This piece holds the front idler of a rubber track and passes the track's pull into a sliding tensioner.

Take the wheel's axis as datum. The wheel is 136 mm in diameter and 96 wide. Its fixed axle is 100 mm long, with an M10 thread in each end. The tensioner is a 40 mm square tube on the wheel's centreline; its end face lies 84 mm behind the axis.

The belt wraps round the front of the wheel, so anything beside the wheel must stay within 60 mm of the axis there. When the drive reverses at full torque, the belt pulls the wheel with 2.0 kN toward the tensioner and 1.5 kN down. It works in wet salt sand. We need 40 a year.

A wheel held at both ends and pushed from behind suggests a U. I fold it from one laser-cut strip of mild steel, 50 mm wide, with 100 mm between the legs to take the axle. An 11 mm hole in each leg passes an M10 bolt into the axle's end.

The back is the weak place. Each leg brings 1.0 kN, 33 mm outside the tube's face, which bends a 50 x 6 section at 110 MPa. Its 0.75 kN down, 81 mm ahead, twists the same section at about 108 MPa. Together that counts as about 220 MPa. At 5 mm it would be about 310, over the steel's 235, so the sheet is 6 mm.

The holes sit 84 mm from the back's outer face, which leaves 10 mm between wheel and steel. The inside bends are 8 mm radius. The legs run 22 mm past the axis and taper there, well inside the belt. The tube is welded to the back, and the whole is coated afterwards.

The part in FreeCAD (millimetres):

```python
"""Idler fork. The back's outer face lies at z = 0 and the wheel's axis along X at z = 84; Z points forward, Y up."""

import FreeCAD as App
import Part
from FreeCAD import Vector

CLEAR = {3: 3.4, 4: 4.5, 5: 5.5, 6: 6.6, 8: 9, 10: 11, 12: 13.5}

CHANNEL_IN = 50
CHANNEL_TOP = 170
PEDESTAL_H = 60
GUIDE = 50
GUIDE_YS = (348, 562)
TENSION = 40
IDLER = (224, CHANNEL_TOP + PEDESTAL_H + GUIDE / 2)
FORK_T, FORK_BACK = 6, GUIDE_YS[0] - TENSION


def round_back(block, z, radius):
    """Rounds the two edges along Y at height z of a block centred on the Z axis."""
    edges = [e for e in block.Edges
             if abs(e.CenterOfMass.z - z) < 1e-3 and abs(e.CenterOfMass.y) < 1e-3]
    return block.makeFillet(radius, edges)


t = FORK_T
reach = FORK_BACK - IDLER[0]
width = GUIDE
r = 8

out = CHANNEL_IN + t
height = reach + 22

# Outside of the bent sheet, with the corners of the leg tips cut off
fork = Part.makeBox(2 * out, width, height, Vector(-out, -width / 2, 0))
fork = round_back(fork, 0, r + t)
tips = [e for e in fork.Edges
        if abs(e.CenterOfMass.z - height) < 1e-3 and abs(e.CenterOfMass.x) < 1e-3]
fork = fork.makeChamfer(13, tips)

# Room between the legs
room = Part.makeBox(2 * CHANNEL_IN, width + 2, height, Vector(-CHANNEL_IN, -width / 2 - 1, t))
fork = fork.cut(round_back(room, t, r))

# Wheel's axle
axle = Part.makeCylinder(CLEAR[10] / 2, 2 * out + 2, Vector(-out - 1, 0, reach), Vector(1, 0, 0))
fork = fork.cut(axle)

result = fork.removeSplitter()
Part.show(result)
```
